This bearing sits between a drive pin and the heel of a gripper jaw. It turns on the pin and slides along a slot in the heel while the jaw swings 42°. With the heel's outer face as datum, the heel wall is 7 mm thick and its slot 15 mm wide. A flat cheek stands 4 mm outside it. The plate that holds the pin begins 0.7 mm behind the wall. The pin is 10.96 mm thick and ends just short of the cheek.

The sliding travel is 4.3 mm. In a full grip each bearing carries up to 5.4 kN, up to 8.4 kN if both jaws stall while opening, 10.8 kN if one jaw takes the whole pull, and 16.8 kN if one jaw alone stalls while opening and takes the whole push. Sea water and silt reach it. A grease needle can come in from the jaw's tip side, in the gap between heel and cheek. Four to a gripper makes 120 a year.

Turning and sliding in dirty water call for a bronze that can wear and be replaced; the stock ordered is aluminium bronze CW307G. Flange and bore are turned, then the block is milled.

The block is 14.92 mm wide, so it slides with 0.08 mm of play. It is 16 mm long with 1.5 mm corners. Less its grease groove, each flat bears on about 11.6 × 7 = 81 mm². That gives 67 MPa in a full grip, 103 MPa when both jaws stall in opening, 134 MPa when one jaw takes the whole pull and 207 MPa when one jaw takes the whole push. The last comes at a standstill and stays under the bronze's proof strength, about 320 MPa in bar.

A 24 mm flange, 3.8 mm thick, fills the gap to the cheek and keeps the block in its slot. A 2 mm hole from the flange's rim meets the needle. It feeds a ring groove round the pin and a shallow groove along each flat, so one shot greases both motions. At the grooves 1.5 mm of bronze remains round the bore.

The part in build123d (millimetres):

```python
"""Actuation bearing. The flange stands on Z = 0; the block below it slides along Y, and the grease hole faces +X."""

from build123d import *

EDGE, BREAK = 0.5, 0.3  # chamfers
DRIVE_PIN_D = 11
BLOCK_W, BLOCK_H, BLOCK_R, BLOCK_L, BLOCK_PLAY = 15, 16, 1.5, 7.4, 0.08  # wear parts
BLOCK_FLANGE_D, BLOCK_FLANGE_T = 24, 3.8
GREASE_D, GREASE_RING_W, GREASE_FLUTE_D, GREASE_DEPTH = 2, 1.5, 1.5, 0.5  # from the flange's rim, round the pin and along each flat
GREASE_X = (BLOCK_W + GREASE_FLUTE_D) / 2 - GREASE_DEPTH
GREASE_HOLE_L = BLOCK_FLANGE_D / 2 + GREASE_X + GREASE_FLUTE_D / 2
STANDING = (Align.CENTER, Align.CENTER, Align.MIN)


def block_outline(more=0):
    with BuildSketch(mode=Mode.PRIVATE) as block:
        RectangleRounded(BLOCK_W - BLOCK_PLAY + 2 * more, BLOCK_H + 2 * more, BLOCK_R + more)
    return block.sketch


with BuildPart() as bearing:
    Cylinder(BLOCK_FLANGE_D / 2, BLOCK_FLANGE_T, align=STANDING)
    chamfer(bearing.edges().filter_by(GeomType.CIRCLE), EDGE)
    with BuildSketch():
        add(block_outline())
    extrude(amount=-BLOCK_L)
    chamfer(bearing.faces().sort_by(Axis.Z)[0].edges(), BREAK)
    with Locations(Plane.XY.offset(BLOCK_FLANGE_T), Plane.YX.offset(BLOCK_L)):
        CounterSinkHole(DRIVE_PIN_D / 2, DRIVE_PIN_D / 2 + BREAK, BLOCK_L + BLOCK_FLANGE_T, 90)
    # grease ways
    with Locations((0, 0, BLOCK_FLANGE_T / 2)):
        Cylinder(DRIVE_PIN_D / 2 + GREASE_DEPTH, GREASE_RING_W, mode=Mode.SUBTRACT)
    with Locations(Plane((BLOCK_FLANGE_D / 2, 0, BLOCK_FLANGE_T / 2), z_dir=(1, 0, 0))):
        Hole(GREASE_D / 2, GREASE_HOLE_L)
    with Locations(Plane.YX.offset(BLOCK_L)):
        with Locations((0, GREASE_X), (0, -GREASE_X)):
            Hole(GREASE_FLUTE_D / 2, BLOCK_L + BLOCK_FLANGE_T / 2)

result = bearing.part
```
